Operators load wafers through this hand-opened door of a vacuum lock, 12 of which are built a year. From the centre of its seat, with z outward, the opening is 136 mm wide and a 5 mm rubber ring seals on a 155 mm circle. An 8 mm hinge pin stands at x = −108, z = 9 in a yoke 44 mm wide, and the door swings 100°. An M8 eye bolt pivots at x = 102, z = −9, reaches z = 46 and clamps the door with a knob. The door carries a round window, 150 × 8 mm, on a 140 × 3 mm rubber ring, held by a 168 × 3 mm retainer with four M3 screws on a 160 mm circle. Air presses it shut with 1.9 kN.

Everything is milled in one piece of 6061-T6 plate, 18 mm thick. It is light to swing, and the seat and hinge are cut from the same stock.

The inner face is flat from 134 to 180 mm diameter, so the sealing ring at 155 mm always meets plain metal. Air pushes the window inward, so it rests on a 5 mm ledge from the outside, with a groove 2.3 mm deep for its 3 mm ring. The retainer only keeps it in place. It lies in a recess 5 mm deep, which also sinks the screw heads. The M3 holes stop 4 mm short of the sealing face, which stays unbroken.

A 43.8 mm lug fits the hinge yoke, and its heel is bevelled by 4 mm to clear the yoke as the door turns. Opposite, an open 9.2 mm slot lets the eye bolt swing in.

CAD program (OpenSCAD, mm):

```openscad
// Lock door.

$fn = 192;
eps = 0.01;

DOOR_D = 180;
DOOR_THICK = 18;
DOOR_HINGE = [-108, 9];
DOOR_BOLT = [102, -9];
CLEVIS_W = 28;
CLEVIS_SLOT = 9.2;
DOOR_CHAMFER = 3;
GLASS_GROOVE = [139.2, 146.8, 2.3];

// Points on a pitch circle, which straddle the x axis.
function circle_of(d, count) =
    [for (k = [0 : count - 1]) let (a = 180 / count + 360 * k / count) d / 2 * [cos(a), sin(a)]];

RETAINER_SCREWS = circle_of(160, 4);

// A round boss with a chamfered top edge.
module chamfered_disc(r) {
    rotate_extrude()
        polygon([
            [0, 0], [r, 0], [r, DOOR_THICK - DOOR_CHAMFER],
            [r - DOOR_CHAMFER, DOOR_THICK], [0, DOOR_THICK]
        ]);
}

// A through cutter with corners of radius r about those points, flared to chamfer the top edge.
module flared_cut(r, at) {
    hull()
        for (p = at)
            translate([p[0], p[1], -eps])
                cylinder(r = r, h = DOOR_THICK + 2 * eps);
    hull()
        for (p = at)
            translate([p[0], p[1], DOOR_THICK - DOOR_CHAMFER])
                cylinder(r1 = r, r2 = r + DOOR_CHAMFER + eps, h = DOOR_CHAMFER + eps);
}

// A disc with lugs along x, each as [the x of its end, width], blended into its rim.
module lugged_disc(d, lugs, corner = 4, blend = 8) {
    chamfered_disc(d / 2);
    for (lug = lugs) {
        side = sign(lug[0]);
        w = lug[1];
        hull()
            for (x = [side * corner, lug[0] - side * corner], y = [-1, 1])
                translate([x, y * (w / 2 - corner), 0])
                    chamfered_disc(corner);

        // Centre of the blend, tangent to the lug's flank and the rim
        by = w / 2 + blend;
        bx = side * sqrt(pow(d / 2 + blend, 2) - by * by);
        for (y = [-by, by])
            difference() {
                linear_extrude(DOOR_THICK)
                    polygon([[0, 0], [bx, 0], [bx, y]]);
                flared_cut(blend, [[bx, y]]);
            }
    }
}

module clevis_slot(length = 30, r = 4.3) {
    flared_cut(r, [
        for (x = [-1, 1], y = [-1, 1])
            [DOOR_BOLT[0] + 11 + x * (length / 2 - r), y * (CLEVIS_SLOT / 2 - r)]
    ]);
}

difference() {
    lugged_disc(DOOR_D, [[DOOR_HINGE[0] - 8, 43.8], [DOOR_BOLT[0] + 11, CLEVIS_W]]);
    clevis_slot();

    // the heel clears the hinge block
    rotate([90, 0, 0])
        linear_extrude(60, center = true)
            polygon([
                [DOOR_HINGE[0] - 8 - eps, -eps],
                [DOOR_HINGE[0] - 4 + eps, -eps],
                [DOOR_HINGE[0] - 8 - eps, 4 + eps]
            ]);

    // Hinge pin
    translate([DOOR_HINGE[0], 0, DOOR_HINGE[1]])
        rotate([90, 0, 0])
            cylinder(d = 8.1, h = 44, center = true);

    // Stepped bore
    translate([0, 0, -eps])
        cylinder(d = 134, h = DOOR_THICK + 2 * eps);
    translate([0, 0, 5])
        cylinder(d = 150.5, h = DOOR_THICK - 5 + eps);
    translate([0, 0, 13])
        cylinder(d = 168.4, h = DOOR_THICK - 13 + eps);

    // Retainer screws
    for (p = RETAINER_SCREWS)
        translate([p[0], p[1], 4])
            cylinder(d = 3, h = 9 + eps);

    // Glass groove
    translate([0, 0, 5 - GLASS_GROOVE[2]])
        linear_extrude(GLASS_GROOVE[2] + eps)
            difference() {
                circle(d = GLASS_GROOVE[1]);
                circle(d = GLASS_GROOVE[0]);
            }
}
```
